Three of these fix a 7.5 g memory socket to a motherboard: each must hold it down by itself while the solder paste is wet and through an oven at 260 °C, and afterwards help 288 soldered joints against a pull of 90 N. Measured from the board's face on the axis of a 2.45 mm hole, the board reaches down 1.6 or 2.4 mm, and the socket's housing starts 0.8 mm up with a slit 0.4 mm wide, 3.0 mm long up to 1.5 mm and 2.7 mm long from there to its end at 2.0 mm. The yearly need is 15 million.

A flat spring fork does this without any bend. It is blanked from 0.4 mm phosphor bronze, tumbled to take off burrs, and tinned.

The fork is 2.58 mm wide at its bulge, 2.3 mm below the board's face. At the faces of the 0.4 mm strip the round hole is only 2.42 mm wide, so each leg closes by about 0.08 mm. In a thin board the sloping flank above the bulge presses on the hole's lower edge instead. The legs taper from the root to 0.33 mm at the bulge, to spread the bending, and the root between them is rounded. It lies up inside the housing, which lengthens the legs. The tips narrow to 2.1 mm and find the hole easily.

The tang follows the slit's two steps. Each step has its own pair of barbs, biting 0.06 mm a side, so the upper pair does not plough the track that the lower pair needs.

CAD program (CadQuery, mm):

```python
"""Board lock. Pressed in by the root of its fork, until the tang's top seats."""

import cadquery as cq

UNDER_Z = 0.8
LOCK_T, LOCK_TIP_Z, LOCK_R = 0.4, -4.0, 0.15
TANG_W, TANG_UPPER_W, TANG_STEP_Z, TANG_TOP, TANG_BITE, TANG_BARB = 3.0, 2.7, 1.5, 2.0, 0.06, 0.3
TANG_STEPS = [(TANG_W, UNDER_Z, TANG_STEP_Z), (TANG_UPPER_W, TANG_STEP_Z, TANG_TOP)]
FORK_W, BULGE_W, BULGE_Z, FORK_TIP_W = 2.25, 2.58, -2.3, 2.1  # presses on the wall of a 2.45 hole, in a board 1.6 or 2.4 thick
FORK_GAP, FORK_ROOT_Z, FORK_R, LEG_W, SHOULDER_R = 1.4, 1.1, 0.6, 0.33, 0.3
LOCK_EDGE = [(FORK_GAP / 2, FORK_ROOT_Z, FORK_R), (BULGE_W / 2 - LEG_W, BULGE_Z, FORK_R), (FORK_TIP_W / 2 - LEG_W, LOCK_TIP_Z, LOCK_R),
             (FORK_TIP_W / 2, LOCK_TIP_Z, LOCK_R), (BULGE_W / 2, BULGE_Z, FORK_R), (FORK_W / 2, UNDER_Z, SHOULDER_R)]
for width, foot, top in TANG_STEPS:
    LOCK_EDGE += [(width / 2, foot, 0), (width / 2, top - TANG_BARB, 0), (width / 2 + TANG_BITE, top - TANG_BARB, 0), (width / 2 - TANG_BITE, top, 0)]
LOCK_OUTLINE = LOCK_EDGE + [(-y, z, radius) for y, z, radius in reversed(LOCK_EDGE)]

blank = (
    cq.Workplane("YZ")
    .polyline([(y, z) for y, z, _ in LOCK_OUTLINE])
    .close()
    .extrude(LOCK_T / 2, both=True)
)
for y, z, radius in LOCK_OUTLINE:
    if radius:
        blank = blank.edges("|X").edges(cq.selectors.NearestToPointSelector((0, y, z))).fillet(radius)

result = blank
```
